- Foot of the upright that carries a robot figure's chest, arms and head. Datum: the upright's axis.
- Above: a 40 x 40 x 2 steel tube, welded on.
- Below: a steel plate with four M6 threads on a 64 mm square, and in its middle a cable grommet whose flange is 28 mm across and stands 1.5 proud.
- The foot lies in an 88 mm square window, corners R11, in a plastic waistband.
- Load: a push of 60 N, 338 mm above the foot's underside, from any side.
- Cables pass up through the middle. The upright must come off for service.
- 300 a year.

The foot turns a welded tube into a bolted joint. It is a flat S235 plate, 84 x 84 x 5, laser-cut complete and ready to weld. That size leaves 2 mm to the window on each side, and corners of R8 clear the window's R11.

The push gives 60 x 338 = 20 N m. Two screws 64 mm from the other pair hold it with 158 N each. The plate bends over the 12 mm between the tube's face and the screws, which is about 11 MPa.

The four holes are 6.6 mm for M6, on the 64 mm square. The middle hole is 32 mm: it drops over the grommet's 28 mm flange, so the plate lies flat, and it stays within the 36 mm inside of the tube, so the weld has metal all round.

The model, in OpenSCAD:

```openscad
// Spine foot.

$fn = 96;

SIDES = [-1, 1];  // both ways from the middle, along x and y
CLEAR_M6 = 6.6;  // clearance hole
PLATE_T = 5;
SPINE_FOOT = 84;
SPINE_PITCH = 64;
SPINE_BORE = 32;
eps = 0.01;

function grid(x, y, dx, dy) =
    [for (i = SIDES, j = SIDES) [x + i * dx / 2, y + j * dy / 2]];

// Holes through a plate of thickness t that stands on z = 0.
module drill(d, places, t) {
    for (p = places)
        translate([p[0], p[1], -eps])
            cylinder(d = d, h = t + 2 * eps);
}

// A plate with round corners on z = 0.
module plate(size, r, t) {
    linear_extrude(t)
        offset(r = r)
            square([size[0] - 2 * r, size[1] - 2 * r], center = true);
}

difference() {
    plate([SPINE_FOOT, SPINE_FOOT], 8, PLATE_T);
    drill(CLEAR_M6, grid(0, 0, SPINE_PITCH, SPINE_PITCH), PLATE_T);
    drill(SPINE_BORE, [[0, 0]], PLATE_T);
}
```
